A welded steel stand carries a heavy robot arm on a 40 mm top plate, and this part stiffens that plate from below. It spans the 1,146 mm between the stand's two long sides, which are 190 mm deep under the plate, and lies 275 mm from the plate's middle line, between rows of M20 holes at 236 and 341 mm. When the loaded arm stands still, stretched out along the stand, it takes up to 82 kN down or 42 kN up, in two equal parts about 330 mm either side of its own middle; hard moves add to this for a moment. The halls are damp. Two go into each stand, 600 a year.

The part is a beam held at both ends, so depth does the work. I take a plain rectangle of 1,146 × 170 mm from 15 mm S235 plate, laser-cut and painted with the finished weldment.

Each end holds 41 kN, and the load enters 573 − 330 = 243 mm from it, which bends the rib with 10 kN m. The section modulus is 15 × 170² / 6 = 72,250 mm³, so the stress is 138 MPa even if the top plate helps nothing. That is about 60% of the steel's yield; the rest, and the top plate's own strength, are left for hard moves.

At 170 mm it ends 20 mm above the lower edge of the sides, which leaves a flat face to carry the end welds round its lower corners. The 15 mm thickness sits well clear of both rows of holes. It needs no holes or bends of its own.

The part in build123d (millimetres):

```python
"""Pedestal rib, drawn lying flat: x runs along it from its middle, y is the height above the floor, with the top plate's underside at 661.5, and z is its thickness."""

import math
from build123d import *

PEDESTAL_H = 700
TABLE_W = 1200
TABLE_T = 40
SKIM = 1.5
SIDE_T = 15
APRON_H = 190
SIDE_IN = 12


def oblong(x0, y0, x1, y1, r=0):
    return [(x0, y0, r), (x1, y0, r), (x1, y1, r), (x0, y1, r)]


def outline(corners):
    """The face inside corners (x, y) or (x, y, radius)."""
    points, bends, edges = [Vector(*c[:2]) for c in corners], [], []
    for k, p in enumerate(points):
        a, b = (points[k - 1] - p).normalized(), (points[(k + 1) % len(points)] - p).normalized()
        r, half = (*corners[k], 0)[2], math.radians(a.get_angle(b)) / 2
        bends.append((p + a * (r / math.tan(half)), p + (a + b).normalized() * (r / math.sin(half) - r), p + b * (r / math.tan(half))) if r else (p,))
    for bend, after in zip(bends, bends[1:] + bends[:1]):
        if len(bend) == 3:
            edges.append(Edge.make_three_point_arc(*bend))
        if (after[0] - bend[-1]).length > 1e-6:
            edges.append(Edge.make_line(bend[-1], after[0]))
    face = Face(Wire(edges))
    return face if face.normal_at().Z > 0 else Face(Wire([e.reversed() for e in edges[::-1]]))


def apart(a, b):
    """Whether two bounding boxes leave a gap."""
    return max(*(a.min - b.max), *(b.min - a.max)) > 1


def machine(cuts):
    """Takes the features off the part that is being built, one after the other; those that lie apart go in one pass."""
    done = []
    for solid in (solid for cut in cuts for solid in cut.solids()):
        box = solid.bounding_box()
        done.append((max((k + 1 for k, other, _ in done if not apart(box, other)), default=0), box, solid))
    for turn in sorted({k for k, _, _ in done}):
        add([solid for k, _, solid in done if k == turn], mode=Mode.SUBTRACT, clean=False)


TABLE_Z = PEDESTAL_H + SKIM - TABLE_T
FRAME_W = TABLE_W - 2 * SIDE_IN - 2 * SIDE_T
corners = oblong(-FRAME_W / 2, TABLE_Z - APRON_H + 20, FRAME_W / 2, TABLE_Z)
thick = SIDE_T
holes = ()
windows = ()
cuts = ()

with BuildPart() as p:
    with BuildSketch():
        add(outline(corners))
        for window in windows:
            add(outline(window), mode=Mode.SUBTRACT)
        for d, points in holes:
            with Locations(*points):
                Circle(d / 2, mode=Mode.SUBTRACT)
    extrude(amount=thick)
    machine(cuts)

result = p.part
```
